This panel closes the pump end of a floor-standing laboratory cabinet. Users take it off by hand for oil changes. Thirty a year.

Measure from the middle of the end face and from the floor.
- The neighbouring panels end at ±235 mm. They start 100 mm up, and their top edges are rolled to a 16 mm outside radius, reaching 785 mm.
- The deck's edge lies 17 mm in from the outer face.
- Two snap-in latches need openings of 32.4 x 60.4 mm at ±165 mm, 643 mm up.
- Two locating pins at ±110 mm, 685 mm up, and two hooks at ±110 mm, 122.5 mm up, are fixed to the inside.
- An exhaust hose with a 40 mm flange passes 128 mm toward the front, 268 mm up.

A fan moves 105 m³/h through the bay, and this panel must let that air pass low down.

A cover that is lifted off by hand should be light and show no screws. I use 1.5 mm DC01, laser cut, with the top edge rolled to 16 mm so that it runs on from its neighbours. At 30 a year the laser makes every opening without a punch. Pins and hooks are welded on before coating.

The sheet is 468 mm wide, which leaves a 1 mm seam on each side, and the roll stops 1 mm short of the deck. The hose hole is 60 mm, so the 40 mm flange passes with 10 mm all round.

Air passes 28 columns of slots, 6 mm wide at a pitch of 15.4 mm, between 149 and 198 mm above the floor. A swept band across them is left uncut. About 68 cm² stays open, so 105 m³/h passes at 0.029/0.0068 = 4.3 m/s.

The model, in CadQuery:

```python
"""End panel."""

import math
import cadquery as cq

DEPTH = 620
MID_Y = DEPTH / 2
SKIRT_Z, DECK_Z = 100, 785
SKIN = 1.5
SEAM = 1
EDGE_R = 16
ROLL_Z = DECK_Z - EDGE_R
WRAP = 75
END_W = DEPTH - 2 * (WRAP + SEAM)
HOSE_HOLE, HOSE_Y, HOSE_Z = 60, 182, 268
VENTS, VENT_PITCH, VENT_W, VENT_Z = 28, 15.4, 6, (149, 198)
VENT_BAND = {13: (166, 172), 14: (166, 175), 15: (167, 180), 16: (167, 185), 17: (168, 189), 18: (171, 191), 19: (175, 198),
             20: (177, 198), 21: (180, 198), 22: (182, 198), 23: (185, 198), 24: (190, 198), 25: (195, 198)}  # column: heights left uncut
LATCH_Z = 643
LATCH_OFF = 165
LATCH_CUT = (32.4, 60.4)


def roll_point(radius):
    """The middle of the rolled top edge's arc, in y and z."""
    return EDGE_R - radius * math.sqrt(0.5), ROLL_Z + radius * math.sqrt(0.5)


def end_sheet():
    return (
        cq.Workplane("YZ")
        .moveTo(0, SKIRT_Z)
        .lineTo(0, ROLL_Z)
        .threePointArc(roll_point(EDGE_R), (EDGE_R, DECK_Z))
        .lineTo(EDGE_R, DECK_Z - SKIN)
        .threePointArc(roll_point(EDGE_R - SKIN), (SKIN, ROLL_Z))
        .lineTo(SKIN, SKIRT_Z)
        .close()
        .extrude(END_W / 2, both=True)
    )


def vent_slots(count, band):
    slots = cq.Workplane("XZ")
    for k in range(count):
        for low, high in ([(VENT_Z[0], band[k][0]), (band[k][1], VENT_Z[1])] if k in band else [VENT_Z]):
            if high > low:
                slots = slots.moveTo((k - (count - 1) / 2) * VENT_PITCH, (low + high) / 2).slot2D(high - low, VENT_W, 90)
    return slots.extrude(-SKIN)


latch_holes = (
    cq.Workplane("XZ")
    .pushPoints([(-LATCH_OFF, LATCH_Z), (LATCH_OFF, LATCH_Z)])
    .rect(*LATCH_CUT)
    .extrude(-SKIN)
)
hose_hole = cq.Workplane("XZ").moveTo(MID_Y - HOSE_Y, HOSE_Z).circle(HOSE_HOLE / 2).extrude(-SKIN)

panel = end_sheet().cut(latch_holes).cut(hose_hole).cut(vent_slots(VENTS, VENT_BAND))

result = panel
```
